A small servo that pans a camera has to be held upright behind a clear dome. From the dome's centre, which lies on the hull's axis, a bulkhead stands 36 mm aft, with M4 threads 27 mm to each side and 62 mm below; the pan axis is vertical through the centre. The servo's ears offer an upper face 49.5 mm below the centre; its body is 13 mm fore and aft and reaches from -7 to +22 mm across and up past the ears, with M2 ear screws at -11 and +26 mm, put in from below. All must fit in a 160 mm bore round the hull's axis. The servo stalls at 0.34 N m and the moving parts weigh under 0.2 kg; it is dry there, and 30 are needed a year.

The loads are small: at stall each ear screw sees 0.34 / 0.037 = 9 N. What matters is holding the servo square in little room, so one angle of 2 mm aluminium sheet is enough, laser-cut and bent once.

The shelf lies on the servo's ears, and the body comes up through a window of 29.6 x 13.6 mm, 0.3 mm clear on each side. The ear screws go into M2 threads in the sheet, five turns deep, so no nuts are needed above the servo. The shelf reaches 13 mm ahead of the pan axis, which leaves 6 mm of sheet in front of the window.

The foot turns down against the bulkhead and has two 4.5 mm holes. At 66 mm wide and reaching 69 mm below the centre, its corners would lie 76.5 mm from the hull's axis, inside the 80 mm available; they are also rounded to 4 mm. The threads are made after bending.

The model, in FreeCAD:

```python
"""Pan bracket."""

from math import sqrt

import FreeCAD as App
import Part
from FreeCAD import Vector

DOME_AT = 435
SEAT_FROM = 399
SHEET_T = 2
YOKE_BASE = -36
SERVO_CASE = (-7, 22)
SERVO_W = 13
SERVO_FLANGE = 13.5
SERVO_SCREWS = (-11, 26)
FOOT_HALF = 32
FOOT_END = -69
FOOT_SCREW_Y = 27
FOOT_SCREW_Z = -62

FOOT_AT = DOME_AT - SEAT_FROM


def strip(end, shelf, half):
    """The section of sheet, bent with an inside radius of one thickness."""
    x, z = FOOT_AT - 2 * SHEET_T, shelf - SHEET_T  # centre of the bend

    def at(u, v):
        return Vector(u, -half, v)

    def bend(r):
        return Part.Arc(at(x, z + r), at(x + r * sqrt(0.5), z + r * sqrt(0.5)), at(x + r, z)).toShape()

    inner, outer = SHEET_T, 2 * SHEET_T
    return Part.Face(Part.Wire([
        Part.makeLine(at(end, shelf), at(x, z + inner)),
        bend(inner),
        Part.makeLine(at(x + inner, z), at(x + inner, FOOT_END)),
        Part.makeLine(at(x + inner, FOOT_END), at(x + outer, FOOT_END)),
        Part.makeLine(at(x + outer, FOOT_END), at(x + outer, z)),
        bend(outer),
        Part.makeLine(at(x, z + outer), at(end, shelf + SHEET_T)),
        Part.makeLine(at(end, shelf + SHEET_T), at(end, shelf)),
    ]))


shelf = YOKE_BASE - SERVO_FLANGE
half = FOOT_HALF + 1
bracket = strip(-13, shelf, half).extrude(Vector(0, 2 * half, 0))

# corners of the shelf's free end and of the foot
corners = [
    e for e in bracket.Edges
    if abs(e.CenterOfMass.y) > half - 0.01
    and (e.CenterOfMass.x < -13 + 0.01 or e.CenterOfMass.z < FOOT_END + 0.01)
]
bracket = bracket.makeFillet(4, corners)

# servo window
length, width = SERVO_CASE[1] - SERVO_CASE[0] + 0.6, SERVO_W + 0.6
window = Part.makeBox(width, length, SHEET_T + 1, Vector(-width / 2, SERVO_CASE[0] - 0.3, shelf - 0.5))

# M2 threads for the servo, and clearance holes in the foot
servo_holes = [Part.makeCylinder(2 / 2, SHEET_T + 2, Vector(0, y, shelf - 1)) for y in SERVO_SCREWS]
foot_holes = [
    Part.makeCylinder(4.5 / 2, SHEET_T + 2, Vector(FOOT_AT - SHEET_T - 1, y, FOOT_SCREW_Z), Vector(1, 0, 0))
    for y in (-FOOT_SCREW_Y, FOOT_SCREW_Y)
]

result = bracket.cut([window] + servo_holes + foot_holes)
Part.show(result)
```
